- Inside a diesel's crankcase, this lever turns the push of the governor's sleeve into less fuel at the injection pump.
- Datum: the pivot shaft's axis, and the shoulder that the lever is clamped against from inside by an M6 nut. The shaft's end is 7.9 across, with a flat 3.15 from the axis on the sleeve's side.
- Sleeve: a spinning tip 12 across with a rounded edge. Its axis lies 40 below the pivot and 33 inward of the shoulder. The tip stands 38 to one side and moves 3 toward the pivot.
- Pump pin: 4 across, centred 24 to the other side. It slopes through the shoulder's plane 55.7 above the pivot, and is 59.3 above it 3 mm further in. It must be pushed toward the sleeve's side.
- Above the pivot, cams sweep to 12 inward of the shoulder.
- Sleeve force: the governor spring's 46 N x 41 / 40 mm = 47 N.
- Oil splash, 100 °C.
- 3,000 a year.

Sleeve and pump pin lie on opposite sides of the pivot and at different depths. A flat plate with one bent finger reaches both, so the lever is laser-cut from 3 mm S235, folded once and carbonitrided.

- **Finger:** 10 wide, it runs 37 inward and so passes the sleeve's axis by 4 mm. Its face stands at 38, where the sleeve's tip begins to push. At its root it sees 47 N x 30 mm / 15 mm³ = 94 MPa, and S235 yields at 235. The sleeve's tip rubs its face at 3000 rpm, up to 0.9 m/s, and zinc and bare S235 wear there. Each 0.1 mm lost takes 0.14 mm from the pin's travel toward less fuel. So the lever is carbonitrided, about 0.3 mm deep and after folding, and the splashed oil keeps rust off it in place of zinc. A soft tip would wear and lose the same travel, so the sleeve's designer is asked to harden it, also about 0.3 mm deep.
- **Upper arm:** it ends in a narrow upright, 4 wide and 57 above the pivot, which stands beside the pin with 0.05 of gap. The arms are about 56 and 40, so 3 mm at the sleeve becomes about 4.2 mm at the pin.
- **Pivot:** an 8 mm hole with a flat 3.2 from its centre. The flat makes the lever turn with its shaft. The fit leaves about 2.5° of play either way, or 2.4 mm at the pin, so a jig holds the lever, and the governor's arm on the shaft's other end, at their drawn angles while both nuts are tightened, and the governor's full-load screw is set after that. Clamped with 5 kN, the shoulder alone grips the lever with 0.12 x 5 kN x 4.5 mm = 2.7 N·m, against the sleeve's 47 N x 40 mm = 1.9 N·m.
- **Plate:** it stays 3 mm thick beside the cams, so it keeps 9 mm away from them.

CAD program (FreeCAD, mm):

```python
"""Governor lever. A bent finger bears on the sleeve, and the upper arm's tip pushes the injection pump's sprung control pin toward less fuel.

x and z run from the pivot's axis, with z up and the sleeve on the +x side. y runs from the crank's axis: the shoulder is at y = 111, and inward is -y.
"""

import math
import FreeCAD as App
import Part
from FreeCAD import Vector

SHAFT_CENTRES = 90
CAM_ANGLE = 30
TIMING_X = -70
PUMP_X = -164


def polar(r, angle, about=(0, 0)):
    return about[0] + r * math.cos(math.radians(angle)), about[1] + r * math.sin(math.radians(angle))


def joined(arcs):
    """The face inside a chain of arcs (start, middle, end) and points, with straight lines between them."""
    edges = []
    for arc, following in zip(arcs, arcs[1:] + arcs[:1]):
        if len(arc) == 3:
            edges.append(Part.Arc(*arc).toShape())
        edges.append(Part.LineSegment(arc[-1], following[0]).toShape())
    return Part.Face(Part.Wire(edges))


def belt(circles, y):
    """The outline that runs anticlockwise round circles (x, z, r), at height y."""
    normals = []
    for (ax, az, ra), (bx, bz, rb) in zip(circles, circles[1:] + circles[:1]):
        way = math.atan2(bz - az, bx - ax)
        normals.append(math.degrees(way - math.acos((ra - rb) / math.hypot(bx - ax, bz - az))))
    arcs = []
    for k, (cx, cz, r) in enumerate(circles):
        turn = (normals[k] - normals[k - 1]) % 360
        points = [polar(r, normals[k - 1] + turn * f, (cx, cz)) for f in (0, 0.5, 1)]
        arcs.append([Vector(px, y, pz) for px, pz in points])
    return joined(arcs)


CAM = polar(SHAFT_CENTRES, CAM_ANGLE)
OIL_PUMP = polar(SHAFT_CENTRES, -90, CAM)
GOVERNOR_AT = (-140, -5)
GOVERNOR_Y = 108


def flatted(d, flat, y):
    """A shaft's section with one flat."""
    h = math.sqrt((d / 2) ** 2 - flat ** 2)
    return joined([[Vector(flat, y, h), Vector(-d / 2, y, 0), Vector(flat, y, -h)]])


SLEEVE_TIP = TIMING_X - 32
LEVER_T = 3
LEVER_BORE = (8, 3.2)

x, z = SLEEVE_TIP - GOVERNOR_AT[0], OIL_PUMP[1] - GOVERNOR_AT[1]
u, top = PUMP_X - GOVERNOR_AT[0], 57
through = Vector(0, LEVER_T, 0)

# Flat arms and the tip at the control pin
sleeve_arm = belt([(0, 0, 9), (x - 14, z, 5)], GOVERNOR_Y).extrude(through)
pump_arm = belt([(0, 0, 9), (u, top - 16, 6)], GOVERNOR_Y).extrude(through)
tip = Part.makeBox(4 - 0.05, LEVER_T, 16, Vector(u - 6, GOVERNOR_Y, top - 16))

# Bent finger, with an inside radius equal to the sheet's thickness; the sleeve spins on its face, so the lever is carbonitrided after folding
end_y = OIL_PUMP[0] - 4
outer_y = GOVERNOR_Y + LEVER_T
bend = (x - 2 * LEVER_T, outer_y - 2 * LEVER_T)
low = z - 5
outer_arc = [Vector(*polar(2 * LEVER_T, a, bend), low) for a in (0, 45, 90)]
inner_arc = [Vector(*polar(LEVER_T, a, bend), low) for a in (90, 45, 0)]
finger = joined([
    [Vector(x, end_y, low)],
    outer_arc,
    [Vector(x - 14, outer_y, low)],
    [Vector(x - 14, GOVERNOR_Y, low)],
    inner_arc,
    [Vector(x - LEVER_T, end_y, low)],
]).extrude(Vector(0, 0, 10))

lever = sleeve_arm.multiFuse([pump_arm, tip, finger]).removeSplitter()
lever = lever.cut(flatted(*LEVER_BORE, GOVERNOR_Y).extrude(through))

result = lever.removeSplitter()
Part.show(result)
```
